We need 1,000 lids a year for a centrifuge rotor that spins at 15,000 rpm. Heights are from the rotor's rim, where a 45° seat, 166 mm across at the top, centres the lid. Below the seat is a 167.8 mm cylinder, from 1.8 to 5 mm down, for a 168 x 1.5 mm O-ring; a step at 5 mm must stay clear. Tube caps and their hinges reach 4.8 mm up at 67 mm radius and slope inwards at 45°. A knob, 65 mm across with its top at 13.5 mm, is turned by gloved fingers and presses on the lid at 2 mm down through a 52 mm washer, with 240 N that must not vanish when parts settle. Its 38 mm neck passes through the lid and carries an O-ring, 0.28 mm proud of the neck, centred 4.6 mm down; a retaining ring follows at 6.5 mm. The chamber allows 30 mm above the rim. Steam at 121 °C.

Spinning alone puts 2,700 x 1,571² x 0.087² = 50 MPa in the outer ring, well within 6061-T6. I turn the lid from bar on both sides, so the dish keeps an even 2 mm wall, and seat, seal groove and bore can be cut true to each other. It is then balanced and anodised.

The outside rises to 17.5 mm as a rounded ring that clears the caps, and the centre sinks in a dish 19.5 mm deep. The knob sits below the ring, with at least 13 mm beside it for fingers. The dish's floor is only 2 mm thick, so it bends slightly and keeps the clamp alive.

At the neck the floor thickens to 4 mm for a 38.2 mm bore long enough to seal. A lead-in 0.5 mm wide at its top lets the O-ring enter without being cut. The edge is 3 mm thick, of which 1.8 mm remains outside the rim ring's groove.

CAD program (CadQuery, mm):

```python
"""Lid. Heights are from the rotor's foot, 50 mm below its rim."""

import cadquery as cq
from math import atan2, tan

BREAK = 0.5
FIT_PLAY = 0.2
STEP_Z = 45
RIM_Z = 50
RIM_R = 84
RIM_IN_R = 81.5
RAMP_W = 0.3
SEAT_W = 0.6
LID_R, LID_TOP, LID_ROUND = 87, 67.5, 15
DISH_TOP_R, DISH_R, DISH_Z, DISH_ROUND = 62, 45, 48, 8
LID_WALL, BOSS_R, BOSS_T, LID_LEAD = 2, 22, 4, 1.5  # the thin floor springs, and keeps the knob tight at speed
NECK_D = 38
RIM_RING = (168, 1.5, 2, 47.6, 0.15)
SPIGOT_R = RIM_R - FIT_PLAY / 2
SEAT = SPIGOT_R - RAMP_W - SEAT_W + RIM_Z  # r + z on the lid's seat
LID_EDGE, BOSS_Z = STEP_Z + FIT_PLAY, DISH_Z - BOSS_T
LID_IN_R = SEAT - RIM_Z
LID_BORE = NECK_D + FIT_PLAY
FLANK = LID_WALL * tan(atan2(LID_TOP - DISH_Z, DISH_TOP_R - DISH_R) / 2)  # shifts the dish's corners for an even wall


def gland(ring, face_r, way):
    """The groove of an O-ring that seals on face_r; way is 1 if it lies outside that face."""
    _, cord, width, z, squeeze = ring
    return face_r + way * cord * (1 - squeeze), z - width / 2, z + width / 2


RIM_GLAND = gland(RIM_RING, SPIGOT_R, 1)
LID = [
    (LID_BORE / 2, DISH_Z - LID_LEAD), (LID_BORE / 2 + LID_LEAD / 3, DISH_Z),  # lead-in for the neck's O-ring
    (DISH_R, DISH_Z, DISH_ROUND), (DISH_TOP_R, LID_TOP, DISH_ROUND), (LID_R, LID_TOP, LID_ROUND), (LID_R, LID_EDGE, BREAK),  # dish, ring and edge
    (RIM_R, LID_EDGE, BREAK), (RIM_R, SEAT - RIM_R), (LID_IN_R, RIM_Z),  # skirt and seat
    (LID_IN_R, LID_TOP - LID_WALL, LID_ROUND - (LID_R - LID_IN_R)), (DISH_TOP_R + FLANK, LID_TOP - LID_WALL, DISH_ROUND - LID_WALL),  # under the ring
    (DISH_R + FLANK, DISH_Z - LID_WALL, DISH_ROUND + LID_WALL), (BOSS_R + BOSS_T - LID_WALL, DISH_Z - LID_WALL, LID_WALL), (BOSS_R, BOSS_Z), (LID_BORE / 2, BOSS_Z),  # floor
]


def half_section(corners):
    points = [corner[:2] for corner in corners]
    sketch = cq.Sketch().polygon(points + points[:1])
    for r, z, radius in (corner for corner in corners if len(corner) == 3):
        sketch.reset().vertices(cq.selectors.NearestToPointSelector((r, z, 0))).fillet(radius)
    return sketch.reset()


def turned(corners):
    return cq.Workplane("XZ").placeSketch(half_section(corners)).revolve(360, (0, 0, 0), (0, 1, 0))


def groove(open_r, floor_r, z0, z1):
    return turned([(open_r, z0), (floor_r, z0), (floor_r, z1), (open_r, z1)])


result = turned(LID).cut(groove(RIM_IN_R, *RIM_GLAND))
```
